- Running surface for the piston of a small air damper in a prosthetic knee.
- Datum: its lower end, z = 0.
- Housing: blind aluminium bore, 28 mm, entered from below. The liner fills the 53.6 mm between a flange above and a screwed base below, which clamps it with about 2.5 kN. The base's edge is chamfered, so its flat end reaches out to 27.6 mm diameter.
- Piston: needs a 26 mm bore; carries a nitrile O-ring and a PTFE guide ring, both of which enter from below. The O-ring's groove comes down to z = 3.6 at full stroke.
- Air: the lower chamber must reach an annular channel in the housing, between z = 1.1 and 3.3.
- Up to 20 bar; no leak behind the liner.
- One to two million strides a year, greased at assembly.
- 600 needed each year.

A hone cannot run out of the housing's blind bore, but it can pass right through a loose tube. So the running surface is a separate liner, turned from brass C360 tube and honed to 26 mm. Brass suits the soft rings and does not rust.

The outside is 27.95 mm, which leaves a thin gap for the retaining compound that bonds and seals it. The wall is just under 1 mm; the housing backs it against the pressure.

At the foot the bore opens to 26.6 mm for 2 mm, then ramps down by z = 3.1. This leads the piston's rings in, and the O-ring still never leaves the honed length. Two notches, 3 mm wide and 2 mm high, pass air to the channel in the housing. The end there keeps about 54 mm², but the base's flat end bears only between 26.6 and 27.6 mm diameter: about 40 mm² without the notches, so 2.5 kN presses it at about 63 MPa. A short chamfer outside the top end eases it into the bore.

The part in build123d (millimetres):

```python
"""Liner."""

from build123d import *

LEAD_IN = 0.3
SLIP = 0.05
BORE_D, LINER_D, LINER_Z, ROOF_Z = 26, 28, 35.4, 92  # a honed brass liner; the base drives it and the rod bush's flange against the body's roof
MOUTH_D, MOUTH_L, MOUTH_RAMP, MOUTH_NOTCH_W = 26.6, 2, 1.1, 3  # the liner's mouth leads the rings in, and its two notches pass the air
FLANGE_T = 3
UP = (Align.CENTER, Align.CENTER, Align.MIN)
ROD_BUSH_Z = ROOF_Z - FLANGE_T
LINER_L = ROD_BUSH_Z - LINER_Z


def turned(*corners):
    """Half the section of a round piece, from corners given as (diameter, z)."""
    with BuildSketch(Plane.XZ) as section:
        with BuildLine():
            Polyline(*[(d / 2, z) for d, z in corners], close=True)
        make_face()
    return section.sketch


def liner_section():
    d = LINER_D - SLIP
    return turned((MOUTH_D, 0), (d, 0), (d, LINER_L - LEAD_IN), (d - LEAD_IN, LINER_L), (BORE_D, LINER_L), (BORE_D, MOUTH_L + MOUTH_RAMP), (MOUTH_D, MOUTH_L))


with BuildPart() as liner:
    revolve(liner_section(), Axis.Z)
    Box(2 * LINER_D, MOUTH_NOTCH_W, MOUTH_L, align=UP, mode=Mode.SUBTRACT)

result = liner.part
```
